Customers bolt their own grippers to the end of a robot arm, and change them often. This part is that face. It must be to ISO 9409-1-50-4-M6: 63 mm rim, four M6 on a 50 mm circle, a 6 mm dowel hole on the same circle, and a 31.5 mm recess 6 deep.

What it fits, measured from its seat on the arm:
- The arm's end has an 8 mm floor with a 30 mm bore. M4 threads lie on a 50 mm circle at 22.5°, 112.5° and so on, and a hole for a 3 mm dowel lies opposite the tool's dowel. Two M2.5 threads also go through the floor, 19 mm either side of the middle and in line with the dowels. The screws of a circuit board come up them from inside and end 2.6 mm below the seat.
- A rim of 71 mm bore stands 4 mm up round the seat. A tool's collar must clear it.
- The tool face is to be at 8.
- A round electrical socket, 13.95 mm across, comes through the middle and ends level with the recess's floor.

It carries 5 kg with its centre 150 mm out, and 60 N m of peak torque. IP61. 200 a year.

Repeated tool changes wear threads and dowel hole, and the face lies bare to dripping water. Stainless 303 stands both and turns well, so the flange is made from bar.

It is a disc of 63 mm, 8 thick, which puts the face 4 mm above the arm's rim. The M6 threads go right through and so have 8 mm. At the back a 29.97 spigot, 4 long, centres it in the arm's floor. The spigot also gives the recess a solid floor, since 6 of the disc's 8 mm are cut away there.

Its own four M4 screws share the 50 mm circle with the tool's holes, 22.5° from them. This leaves 2 mm between each countersink and the next hole, and the heads lie 0.3 mm under the face. At 60 N m each screw holds 60 / (4 × 0.025) = 600 N. A pressed 3 mm dowel fixes the angle. The 14 mm centre hole takes the socket.

Fitted dry, the seat would miss IP61. The M6 threads and the 6 mm hole open on to it, and dust and water could creep between the bare metal faces into the arm, past the spigot's 0.03 mm of play and down the floor's two M2.5 threads. So when the flange is fitted, both M2.5 holes are filled with soft neutral-cure silicone, flush with the seat, and a ring of it goes round the spigot's root, where the 0.5 mm chamfer of the arm's bore gives it room. Thread locker seals the M4 screws, and the socket's own rubber sleeve the centre hole.

The part in FreeCAD (millimetres):

```python
"""Tool flange. Its seat on the arm is at z = 46, and its tool face at z = 54."""

import math
import FreeCAD as App
import Part
from FreeCAD import Vector

CLEARANCE = {2.5: 2.9, 3: 3.4, 4: 4.5, 5: 5.5, 6: 6.6, 8: 9, 10: 11}
SUNK_HEAD = 2.24  # ISO 10642 head, in thread diameters
sunk_below = 0.1  # a countersunk head lies this far under a flat face unless told otherwise; here it is told 0.3
lead_in = 0.5  # chamfer on bores, spigots and seats
slip = 0.03  # play of a located or bonded fit, off the shaft
pin_fit = 0.02
handle_l = 46
handle_pilot = 30
tool_z, tool_d, tool_circle, tool_recess, tool_recess_depth, tool_dowel = 54, 63, 50, 31.5, 6, 6  # ISO 9409-1-50-4-M6
tool_fit = 0.01  # inside H7, on the recess and on the dowel's hole
lead_hole = 14
over = 0.6  # cutters run this far past the faces they open


def polar(r, angle, z=0):
    return Vector(r * math.cos(math.radians(angle)), r * math.sin(math.radians(angle)), z)


def spaced(count, start=0):
    return [start + 360 * k / count for k in range(count)]


def hole(at, along, d, depth):
    """A through hole; depth is the thickness it goes through."""
    return Part.makeCylinder(d / 2, depth + 2 * over, at - along * over, along)


def tapped(at, along, size, thread):
    return hole(at, along, size, thread)


def sunk(at, along, size, depth, below=sunk_below):
    mouth = (SUNK_HEAD * size + 2 * below) / 2
    head = Part.makeCone(mouth + over, 0, mouth + over, at - along * over, along)
    return hole(at, along, CLEARANCE[size], depth).fuse(head)


def outline(profile):
    """Corners of a turned section, from rows of diameter, z and, if it has one, the corner's chamfer."""
    corners, points = [Vector(p[0] / 2, 0, p[1]) for p in profile], []
    for k, (row, p) in enumerate(zip(profile, corners)):
        sides = (corners[k - 1], corners[(k + 1) % len(corners)])
        points += [p + (q - p).normalize() * row[2] for q in sides] if len(row) > 2 else [p]
    return points


def section(profile):
    points = outline(profile)
    return Part.Face(Part.makePolygon(points + [points[0]]))


TOOL_FLANGE_SCREWS = spaced(4, 22.5)


def tool_flange_profile():  # ISO 9409-1-50-4-M6
    """The spigot's root is sealed with soft silicone when the flange is fitted."""
    pilot, recess, floor = handle_pilot - slip, tool_recess + tool_fit, tool_z - tool_recess_depth
    return [(recess, tool_z, lead_in), (tool_d, tool_z, lead_in), (tool_d, handle_l, 0.3), (pilot, handle_l), (pilot, handle_l - 4, lead_in),
            (lead_hole, handle_l - 4, lead_in), (lead_hole, floor, lead_in), (recess, floor)]


def tool_flange_holes():
    down, thick, r = Vector(0, 0, -1), tool_z - handle_l, tool_circle / 2
    return [*(tapped(polar(r, a, tool_z), down, 6, thick) for a in spaced(4, 45)), hole(Vector(r, 0, tool_z), down, tool_dowel + tool_fit, thick),
            *(sunk(polar(r, a, tool_z), down, 4, thick, 0.3) for a in TOOL_FLANGE_SCREWS), hole(Vector(-r, 0, tool_z), down, 3 - pin_fit, thick)]


profile = tool_flange_profile()
holes = tool_flange_holes()

part = section(profile).revolve(Vector(0, 0, 0), Vector(0, 0, 1), 360)
result = part.cut(holes)
Part.show(result)
```
